An electrical cabinet hangs on two upright supports at the edge of a travelling bridge. This part joins one support to the cabinet's back.

Datum: the cabinet's mid-height, on the support's centre line.
- The cabinet has M10 threads in its back, 320 mm above and below the datum on this line. Its screws go in from behind.
- The support is a 10 mm plate on edge. Its upright front edge runs from 280 mm below the datum to 40 mm above.
- Cabinet with fittings: 50 kg, centre of mass 140 mm in front of its back, shared by two such parts.
- The cabinet is 760 mm high; the part should stay behind it.
- 24 a year.

The support's edge covers neither screw position, so a flat strip has to carry the load past both its ends. It is S235, 50 × 8 mm and 700 mm long, laser-cut and welded to the support. It stays 30 mm inside the cabinet's outline at top and bottom.

Two 11 mm holes at ±320 mm take the M10 screws. The lower one lies 40 mm below the support, which leaves room for a socket.

The upper end is the weak place, since it stands free for 280 mm. The cabinet's overhang pulls each top screw with 50 × 9.81 × 0.14 / 0.64 / 2 = 54 N. At the support's top that makes 15 N·m, or 28 MPa in an 8 mm strip.

The part in CadQuery (millimetres):

```python
"""Cabinet bar."""

import cadquery as cq

CLEAR = {5: 5.5, 6: 6.6, 8: 9, 10: 11, 12: 13.5, 16: 17.5, 20: 22}  # ISO 273 medium
CABINET_BOLTS = (220, 320)
SIDES = (-1, 1)

result = (
    cq.Workplane("XY")
    .box(50, 700, 8, centered=(True, True, False))
    .edges("|Z")
    .fillet(5)
    .faces(">Z")
    .workplane(origin=(0, 0, 8))
    .pushPoints([(0, s * CABINET_BOLTS[1]) for s in SIDES])
    .hole(CLEAR[10])
)
```
